The main breaker of a wall-mounted unit has to stand well forward of the back plate, so that its lever reaches the front panel. Datum: the breaker's centre, x sideways, y up, height from the front of the back plate.
- Breaker rail: 35 x 7.5 section, 48 long, upright, its rear at height 74.5. M4 screws at y ±12.5.
- Back plate: M4 threads at x ±71, y 1 and 17.
- A glued ribbon-cable clip, 19 x 12, sits at y 72, level with the rail's rear.
- Mains leads and a neutral bar pass behind the breaker: keep x ±50 free up to height 70.
- Choke coils begin at x ±81.
- The lever is pushed sideways with 25 N at height 163.
- Indoors, dry.
- 1,200 a year.

Leads behind the breaker rule out a solid block or a central post. I bridge them with a strip 30 wide, bent four times into a hat: 120 over the legs, 115 between them, and feet that end at x ±79, just short of the chokes.

The strip is centred at y 9, in line with the threads below. Its top widens into a plate 35 across that backs the whole rail and runs on upward as an arm for the ribbon clip, so no second bracket is needed.

The lever's push acts 88.5 above the top and turns it with 2,210 N·mm. Half goes each way into the strip; at 2.5 thick, its 31 mm³ see about 35 MPa. The breaker stays firm under the finger.

Galvanised DX51D needs no painting inside the case. It is laser-cut and bent. The rail's holes are 5.4 for press-in M4 nuts, as their rear can't be reached once the bracket is in.

CAD program (FreeCAD, mm):

```python
"""Breaker bracket."""

import math

import FreeCAD as App
import Part
from FreeCAD import Vector

CHASSIS_T = 2
NOSE_DEPTH = 152
NOSE_H = 68
RAIL_W = 35
RAIL_H = 7.5
RAIL_L = 48
RAIL_SLOTS = (-12.5, 12.5)
BRACKET_SPAN, BRACKET_W, BRACKET_T, BRACKET_UP, BRACKET_FOOT = 120, 30, 2.5, 9, 19
BRACKET_SCREWS = [(x, BRACKET_UP + y) for x in (-71, 71) for y in (-8, 8)]
CLIP_UP = 72
CLIP_L = 12
CLIP_T = 1.5
RAIL_DEPTH = NOSE_DEPTH - NOSE_H - RAIL_H
CLEARANCE = {3: 3.4, 4: 4.5, 5: 5.5, 6: 6.6, 10: 11}
CLINCH = {3: (4.2, 6.3, 1.5), 4: (5.4, 7.9, 2), 5: (6.4, 8.7, 2), 6: (8.7, 11, 4)}  # shank, body, height


def bent_strip(points, t, radius=None):
    """Section of bent sheet. One face runs through the points and the metal lies to their left."""
    radius = radius or t
    near = [Vector(x, 0, z) for x, z in points]
    ways = [(b - a).normalize() for a, b in zip(near, near[1:])]
    lefts = [Vector(-way.z, 0, way.x) for way in ways]
    far = [p + (a + b) * (t / (1 + a.dot(b))) for p, a, b in zip(near, lefts[:1] + lefts, lefts + lefts[-1:])]
    sides = []
    for side, sign in ((near, 1), (far, -1)):
        edges = []
        start = side[0]
        for p, a, b in zip(side[1:], ways, ways[1:]):
            # the outer side of a bend has the larger radius
            r = radius + t if sign * a.cross(b).y < 0 else radius
            half = a.getAngle(b) / 2
            setback = r * math.tan(half)
            middle = p + (b - a).normalize() * (r / math.cos(half) - r)
            end = p + b * setback
            edges.append(Part.makeLine(start, p - a * setback))
            edges.append(Part.Arc(p - a * setback, middle, end).toShape())
            start = end
        edges.append(Part.makeLine(start, side[-1]))
        sides.append(edges)
    ends = [Part.makeLine(near[-1], far[-1]), Part.makeLine(far[0], near[0])]
    return Part.Face(Part.Wire(sides[0] + ends[:1] + sides[1][::-1] + ends[1:]))


height, inner = RAIL_DEPTH - CHASSIS_T, BRACKET_SPAN / 2 - BRACKET_T
left = [(-BRACKET_SPAN / 2 - BRACKET_FOOT, 0), (-inner, 0), (-inner, height - BRACKET_T)]
section = bent_strip(left + [(-x, z) for x, z in left[::-1]], BRACKET_T)
strip = section.translated(Vector(0, BRACKET_UP - BRACKET_W / 2, 0)).extrude(Vector(0, BRACKET_W, 0))

plate = Part.makeBox(
    RAIL_W,
    RAIL_L / 2 + CLIP_UP + CLIP_L / 2 + CLIP_T,
    BRACKET_T,
    Vector(-RAIL_W / 2, -RAIL_L / 2, height - BRACKET_T),
)
plate = plate.makeFillet(3, [e for e in plate.Edges if e.BoundBox.ZLength > BRACKET_T / 2])
bracket = strip.fuse(plate).removeSplitter()

holes = [Part.makeCylinder(CLEARANCE[4] / 2, height, Vector(x, y, 0)) for x, y in BRACKET_SCREWS]
holes += [Part.makeCylinder(CLINCH[4][0] / 2, height, Vector(0, y, 0)) for y in RAIL_SLOTS]
bracket = bracket.cut(holes)

result = bracket
Part.show(result)
```
